- Carries a robot's pipettor up and down: barrel, piston motor, piston guide.
- Datum: pipettor axis at x = y = 0; z = 0 at its lower end.
- Guide block: face at x = 31, centre y = 4, z = 76; 20 wide, 40 high; M3 holes 15 x 16 apart, 3 deep.
- Lifting nut: axis x = 31, y = -32; 10.2 mm body, M3 screws 16 apart in y.
- Barrel: 12 mm neck, shoulder at z = 54, clamped from above.
- Piston motor (NEMA 11) hangs below at y = -22: 22 mm pilot, 23 mm square of M2.5 holes, 3.5 deep; 6 mm screw passes up.
- Piston guide post: y = 13.5, 5 mm, M4 end.
- Piston's light barrier: stands on top, two M3 screws 19 apart in y about x = 0, y = -39.6.
- Flag for the lift's home position: against a face at x = 23.5, two M2 screws 6 apart in y about y = 4, z = 76.
- Cable clip: on the left, one M3 screw at y = 14, z = 59.
- Room: x = -23 to 41, y = -55 to 22.
- Load: 30 N upward on the axis. The slide must be earthed.
- 300 yearly.

Everything here has to be parallel to the guide, so I mill one L-shaped piece from 6061-T6 instead of bolting a bracket to a plate.

The plate is 10 mm thick, from z = 54 to 64. That seats the guide post 5 mm deep with 5 mm of M4 thread below, and lets the motor's screws sink 2.7 mm from above so that nothing stands in the piston drive's way.

The upright leg is 7.5 mm thick and 25 mm wide. An M3 x 10 screw through it enters the guide block by 2.5 mm, inside its 3 mm thread. The 30 N acts 31 mm from the leg's face: 930 N mm on a section of 171 mm³ between the screw holes, or 5.4 MPa. The lifting nut's 32 mm offset in y adds less than 2 MPa.

Two 2 mm pins locate the guide block before its screws are tightened. An M4 thread takes the earth wire. The outline steps in by 5 mm at the rear left, and an M3 hole in that face takes a cable clip.

The part in FreeCAD (millimetres):

```python
"""Z slide."""

import FreeCAD as App
import Part
from FreeCAD import Vector

UP = Vector(0, 0, 1)
DOWN = Vector(0, 0, -1)
RIGHT = Vector(1, 0, 0)
LEFT = Vector(-1, 0, 0)
SIDES = (-1, 1)
THIN = 1.21
PITCH = {2: 0.4, 2.5: 0.45, 3: 0.5, 4: 0.7, 5: 0.8, 6: 1.0}
CLEAR = {2: 2.4, 2.5: 2.9, 3: 3.4, 4: 4.5, 5: 5.5, 6: 6.6}
CAP_HEAD = {2: 3.8, 2.5: 4.5, 3: 5.5, 4: 7, 5: 8.5, 6: 10}
PRESS = -0.02
PLATE_X = 41
Z_RAIL_Y = 4
Z_BLOCK_Z = 76
Z_FACE_X = 31
Z_SCREW = (31, -32)
SLIDE_Z, SLIDE_LEFT, SLIDE_TIE, LEG_X, LEG_TOP = (54, 64), -11, (14, 59), 23.5, 88
P_SCREW_Y = -22
GUIDE_Y = 13.5
GUIDE_D = 5
GUIDE_SEAT = 5
GUIDE_STUD = 4
SLIDE_EARTH = (9, -45)
BARREL_D = 12
YOKE_FRONT = -39
SENSOR_HOLES = 9.5


def square(a, b, across, along=None):
    """Four points of a screw pattern about (a, b)."""
    return [(a + i * across / 2, b + j * (along or across) / 2) for i in SIDES for j in SIDES]


def at_x(x, points):
    return [(x, y, z) for y, z in points]


def at_z(z, points):
    return [(x, y, z) for x, y in points]


Z_BLOCK_SCREWS = square(Z_RAIL_Y, Z_BLOCK_Z, 15, 16)
Z_NUT_SCREWS = [(Z_SCREW[0], Z_SCREW[1] + 8 * s) for s in SIDES]
Z_FLAG_SCREWS = [(Z_RAIL_Y + 3 * s, Z_BLOCK_Z) for s in SIDES]
P_MOTOR_HOLES = square(0, P_SCREW_Y, 23)  # NEMA 11
P_SENSOR = (0, YOKE_FRONT - THIN / 2)
Z_BLOCK_PINS = [(Z_RAIL_Y + 11, z) for z in (60, 80)]


def pair(centre, half, along):
    """Two screw holes, one to each side of a centre, along its first or second coordinate."""
    return [(centre[0] + s * half * (along == 0), centre[1] + s * half * (along == 1)) for s in SIDES]


def outline(points, bottom, height):
    """A prism on a closed outline; the third number rounds that corner."""
    corners = [Vector(x, y, bottom) for x, y, r in points]
    solid = Part.Face(Part.makePolygon(corners + corners[:1])).extrude(Vector(0, 0, height))
    for x, y, r in points:
        middle = Vector(x, y, bottom + height / 2)
        edges = [e for e in solid.Edges if e.CenterOfMass.distanceToPoint(middle) < 0.001]
        solid = solid.makeFillet(r, edges)
    return solid


def drilled(points, face, d, depth):
    """Holes into the face that looks along `face`."""
    return [Part.makeCylinder(d / 2, depth, Vector(*p), face * -1) for p in points]


def tapped(points, face, m, depth, blind=False):
    holes = drilled(points, face, m, depth)
    if blind:
        holes += drilled(points, face, round(m - PITCH[m], 2), depth + 3 * PITCH[m])
    return holes


def counterbored(points, face, m, depth, head):
    return drilled(points, face, CLEAR[m], depth) + drilled(points, face, CAP_HEAD[m] + 1, head)


low, high = SLIDE_Z
part = outline([(-16, -53, 2), (PLATE_X - 2, -53, 2), (PLATE_X - 2, -19, 2), (Z_FACE_X, -11, 5), (Z_FACE_X, 19, 1), (SLIDE_LEFT, 19, 1), (SLIDE_LEFT, -1, 5), (-16, -6, 2)], low, high - low)
leg = Part.makeBox(Z_FACE_X - LEG_X, 25, LEG_TOP - high, Vector(LEG_X, Z_RAIL_Y - 11.5, high))
part = part.fuse(leg).removeSplitter()

holes = drilled([(0, 0, high)], UP, BARREL_D, high - low)
holes += drilled([(0, P_SCREW_Y, low)], DOWN, 22.1, 2.2)  # NEMA 11 pilot
holes += drilled([(0, P_SCREW_Y, high)], UP, 7, high - low)
holes += counterbored(at_z(high, P_MOTOR_HOLES), UP, 2.5, high - low, 2.7)
holes += drilled([(*Z_SCREW, high)], UP, 10.3, high - low)
holes += tapped(at_z(high, Z_NUT_SCREWS + pair(P_SENSOR, SENSOR_HOLES, 1)), UP, 3, high - low)
holes += tapped([(*SLIDE_EARTH, high)], UP, 4, high - low)
holes += tapped([(0, GUIDE_Y, high)], UP, GUIDE_STUD, high - low)
holes += drilled([(0, GUIDE_Y, high)], UP, GUIDE_D, GUIDE_SEAT)
holes += tapped(at_x(SLIDE_LEFT, [SLIDE_TIE]), LEFT, 3, 5, blind=True)
holes += drilled(at_x(Z_FACE_X, Z_BLOCK_PINS), RIGHT, 2 + PRESS, 5)
holes += drilled(at_x(LEG_X, Z_BLOCK_SCREWS), LEFT, CLEAR[3], Z_FACE_X - LEG_X)
holes += tapped(at_x(LEG_X, Z_FLAG_SCREWS), LEFT, 2, Z_FACE_X - LEG_X)
for hole in holes:
    part = part.cut(hole)

result = part
Part.show(result)
```
